At the rear of a servomotor's stator stack, whose end face is z = 0, a ring bonded on with epoxy must enclose the end winding, anchor the four tie screws that hold the motor together, and centre the rear shield to the stator's bore. The winding's insulator is 81.4 mm across, its board 81, and its live pins reach z = 11.9, 3 mm or more from the shield, which meets the ring with a recess 86 mm across and 2.5 deep. The M5 tie screws come 9.4 mm in at (-40, 25) and each quarter turn, 4 mm pins stand at (-40, -25) and (25, -40), and four M4 screws enter 7 mm from the shield on a 100 mm circle, on the diagonals of the 90 mm square; 600 a year.

The live pins set the length. With 13 mm of ring and the shield's recess of 2.5 beyond it, they end 13 + 2.5 - 11.9 = 3.6 mm from metal.

The ring carries the centring rim itself, 85.93 mm across and 2.2 long, so nothing of the shield reaches inward to the board. The 82 mm bore runs straight through and leaves the rim 2 mm thick.

Aluminium 6061-T6 gives the tie screws 9.4 mm of thread, almost twice their diameter. The corners stay, turned to 116 mm, because the M4 screws need metal there; their holes are blind. The corners' front edges are bevelled by 5.5 mm.

It is turned from thick tube and milled on a holding pad, which is then faced off. Rim and joint face are finished last, with the ring on the stack and a mandrel in the stator's bore, so that the shield's bearing lines up with it.

The model, in FreeCAD:

```python
"""Rear ring. Houses the rear end winding, takes the tie screws and centres the rear shield; rim and joint face are finished true to the stator's bore."""

import math
import FreeCAD as App
import Part
from FreeCAD import Vector

FRAME = 90
RING_L = 13
REAR_CORNER_D, REAR_BEVEL = 116, 5.5
LEAD = 0.5  # lead-in chamfers
SLIP = 0.07  # play of spigots, off the male part
TIE_X = -40
TIE_Y = 25
TIE_D = 5
DOWEL_D = 4
RING_BORE = 82
RIM_D = 86
RIM_L = 2.2
SHIELD_SCREW_PCD = 100
SHIELD_SCREW_D = 4
TAPPED = {2.5: (2.05, 5.7, 6.4), 3: (2.5, 6.4, 7.3), 4: (3.3, 8.3, 9.5), 6: (5, 16, 20)}
DRILL_POINT = 118


def turned(point, angle):
    """A point of the XY plane, turned about the origin."""
    c, s = math.cos(math.radians(angle)), math.sin(math.radians(angle))
    return (point[0] * c - point[1] * s, point[0] * s + point[1] * c)


def circle_of(radius, count, start=0):
    return [turned((radius, 0), start + 360 * k / count) for k in range(count)]


def revolved(points):
    """The solid of revolution about Z, from (diameter, z) points."""
    corners = [Vector(d / 2, 0, z) for d, z in points]
    face = Part.Face(Part.makePolygon(corners + corners[:1]))
    return Part.makeSolid(face.revolve(Vector(0, 0, 0), Vector(0, 0, 1), 360).Shells[0])


def tapped_hole(d):
    """The room of a drilled and tapped hole that goes down from z = 0."""
    tap_drill, depth, drilled = TAPPED[d]
    point = tap_drill / 2 / math.tan(math.radians(DRILL_POINT / 2))
    return revolved([(0, 0), (d, 0), (d, -depth), (tap_drill, -depth), (tap_drill, -drilled), (0, -drilled - point)])


QUARTERS = (0, 90, 180, 270)
TIES = [turned((TIE_X, TIE_Y), a) for a in QUARTERS]
DOWELS = [turned((-TIE_X, TIE_Y), a) for a in QUARTERS[2:]]  # a quarter turn apart: rings and shields fit the stack one way only
SHIELD_SCREWS = circle_of(SHIELD_SCREW_PCD / 2, 4, 45)
REAR_RING_BACK = [(RIM_D - SLIP - 2 * LEAD, RING_L + RIM_L), (RIM_D - SLIP, RING_L + RIM_L - LEAD), (RIM_D - SLIP, RING_L), (REAR_CORNER_D, RING_L)]
REAR_RING_FACE = [(REAR_CORNER_D - 2 * REAR_BEVEL, 0), (REAR_CORNER_D, REAR_BEVEL)]


def bore_with_leads(d, length):
    return [(d + 2 * LEAD, length), (d, length - LEAD), (d, LEAD), (d + 2 * LEAD, 0)]


ring = revolved(REAR_RING_FACE + REAR_RING_BACK[::-1] + bore_with_leads(RING_BORE, RING_L + RIM_L))
ring = ring.common(Part.makeBox(FRAME, FRAME, 2 * RING_L, Vector(-FRAME / 2, -FRAME / 2, 0)))

holes = [Part.makeCylinder(TIE_D / 2, RING_L, Vector(x, y, 0)) for x, y in TIES]
holes += [Part.makeCylinder(DOWEL_D / 2, RING_L, Vector(x, y, 0)) for x, y in DOWELS]
holes += [tapped_hole(SHIELD_SCREW_D).translated(Vector(x, y, RING_L)) for x, y in SHIELD_SCREWS]

result = ring.cut(holes)
Part.show(result)
```
